This part closes a 100 mL reagent bottle by wedging in its neck, and is pulled out by hand many times a day.

Heights are from the bottle's mouth. The socket (NS 29/22) is 29.2 mm across there and narrows by 1 mm in every 10. Its ground band ends about 22.5 mm down, where the bottle widens. Around the mouth is a flat lip 42.5 mm across. The socket alone must stop the part, and a diameter error of 0.1 mm shifts it 1 mm.

Fingers must get hold of it above the lip. Set down on a bench, its sealing face must touch nothing. There is 25 mm of room above the mouth. It may weigh 57 g and should add at least 3 mL of air space. It meets ethanol, dry heat at 160 °C (out of the bottle, heated and cooled in steps under 40 K) and a palm load of 250 N.

Our glassworks' split moulds form only round shapes; its two-part tools release no undercut. Yearly need: 50,000.

Wedging, ethanol and 160 °C point to a hard material that doesn't creep: soda-lime glass, pressed, annealed and ground on the cone.

The head is a 49 mm disc about 6 mm above the lip. It overhangs by 3 mm a side for the fingers, and seating scatter can't bring it down on the lip. Turned over, it stands on its rim with the cone up. The eight flutes lie in a field sunk 0.5 mm, clear of the bench.

A 24 mm waist lets the grinding wheel run out. It is an undercut, so the mould splits, and the flutes have to be cut and polished afterwards.

Solid, the part would weigh about 65 g. A hollow 30.5 mm deep, open at the end and drafted 2°, brings it to 42 g and adds 9 mL of air. The plug runs 24 mm down, past the socket's ground band, so no ledge wears there. Both ends of the cone are rounded to 1 mm.

The part in CadQuery (millimetres):

```python
"""Stopper."""

from math import radians, sqrt, tan
import cadquery as cq

JOINT_D = 29.2
JOINT_L = 22
TAPER = 1 / 10  # on the diameter
RUN_OUT = 2  # of the hollow's cut past the plug's end
PLUG_L = JOINT_L + 2  # ends below the socket, which is ground to the standard's full length
PLUG_EDGE = 1  # ground with the cone, at both ends
PLUG_RISE = 0.6  # of the corner that is rounded above the wide end
WAIST_R = 12
WAIST_SLOPE = 30  # degrees
WAIST_COVE = 2.5
HEAD_R = 24.5
HEAD_Z = 6.5
HEAD_T = 5
HEAD_EDGE = 2
DRAFT = 2  # degrees, under the head and in the hollow
HOLLOW_R = 9.5  # under the head; open at the plug's end, so it adds to the air above the contents
CROWN_R = 5.5  # flat top of the hollow, seen as a ring through the head
FIELD_R = 21  # of the flutes
RIM_R = 22  # inner edge of the smooth rim, on which the stopper is parked
FIELD_SINK = 0.5  # keeps the ribs between the flutes below the rim
FIELD_EDGE = 1
FLUTES = 8
FLUTE_PITCH = 4.6
FLUTE_DEPTH = 0.5
FLUTE_R = 4.5  # cut and polished, since the split mould forms only what is round
SEAM = 0.05  # trace that the joint of the mould's halves leaves on the waist


def joint_r(depth):
    """Radius of the ground taper at a depth below its wide end."""
    return (JOINT_D - depth * TAPER) / 2


def rise(run, degrees):
    return run * tan(radians(degrees))


TOP = HEAD_Z + HEAD_T
FIELD_Z = TOP - FIELD_SINK
HOLLOW = [
    (0, HEAD_Z),
    (HOLLOW_R, HEAD_Z, HOLLOW_R - CROWN_R),
    (HOLLOW_R + rise(HEAD_Z + PLUG_L, DRAFT), -PLUG_L, PLUG_EDGE),
    (WAIST_R, -PLUG_L),
    (WAIST_R, -PLUG_L - RUN_OUT),
    (0, -PLUG_L - RUN_OUT),
]


def stopper_outside(stock=0):
    """Half section of the stopper: as ground, or as pressed with stock on its cone."""
    return [
        (0, -PLUG_L),
        (joint_r(PLUG_L) + stock, -PLUG_L, PLUG_EDGE),  # cone NS 29/22
        (joint_r(-PLUG_RISE) + stock, PLUG_RISE - rise(stock, WAIST_SLOPE), PLUG_EDGE),
        (WAIST_R, PLUG_RISE + rise(joint_r(-PLUG_RISE) - WAIST_R, WAIST_SLOPE), WAIST_COVE),
        (WAIST_R, HEAD_Z - rise(HEAD_R - WAIST_R, DRAFT), WAIST_COVE),
        (HEAD_R, HEAD_Z, HEAD_EDGE),
        (HEAD_R, TOP, HEAD_EDGE),
        (RIM_R, TOP, FIELD_EDGE),
        (FIELD_R, FIELD_Z, FIELD_EDGE),
        (0, FIELD_Z),
    ]


FLUTE_Z = FIELD_Z - FLUTE_DEPTH + FLUTE_R
FLUTE_W = 2 * sqrt(FLUTE_R**2 - (FLUTE_R - FLUTE_DEPTH) ** 2)
FLUTE_XS = [(k - (FLUTES - 1) / 2) * FLUTE_PITCH for k in range(FLUTES)]


def flute_end(x):
    """How far the flute at x runs to front and back, so that its round ends touch the edge of the field."""
    return sqrt((FIELD_R - FLUTE_W / 2) ** 2 - x**2)


def half_section(corners):
    """The face inside the corners, rounded where they give a radius."""
    points = [corner[:2] for corner in corners]
    section = cq.Sketch().polygon(points + points[:1])
    for r, z, radius in (corner for corner in corners if len(corner) == 3):
        nearest = cq.selectors.NearestToPointSelector((r, z, 0))
        section = section.reset().vertices(nearest).fillet(radius)
    return section.reset()


def turned(corners):
    """The solid of revolution about Z with this half section."""
    return cq.Workplane("XZ").placeSketch(half_section(corners)).revolve(360, (0, 0, 0), (0, 1, 0))


stopper = turned(stopper_outside())

# Seam down the front and back of the waist, where the mould parts
waist = cq.Workplane("XY", origin=(0, 0, HEAD_Z / 2)).box(
    2 * HEAD_R, 2 * HEAD_R, HEAD_Z - 2 * PLUG_EDGE
)
seam = (
    cq.Workplane("YZ", origin=(0, SEAM, 0))
    .placeSketch(half_section(stopper_outside()))
    .extrude(SEAM, both=True)
    .intersect(waist)
)
stopper = stopper.union(seam).union(seam.mirror("XZ"))

stopper = stopper.cut(turned(HOLLOW))

for x in FLUTE_XS:
    end = flute_end(x)
    mid = FLUTE_R * sqrt(0.5)
    flute = (
        cq.Workplane("YZ", origin=(x, 0, FLUTE_Z))
        .moveTo(-end - FLUTE_R, 0)
        .threePointArc((-end - mid, mid), (-end, FLUTE_R))
        .lineTo(end, FLUTE_R)
        .threePointArc((end + mid, mid), (end + FLUTE_R, 0))
        .close()
        .revolve(360, (0, 0, 0), (1, 0, 0))
    )
    stopper = stopper.cut(flute)

result = stopper
```
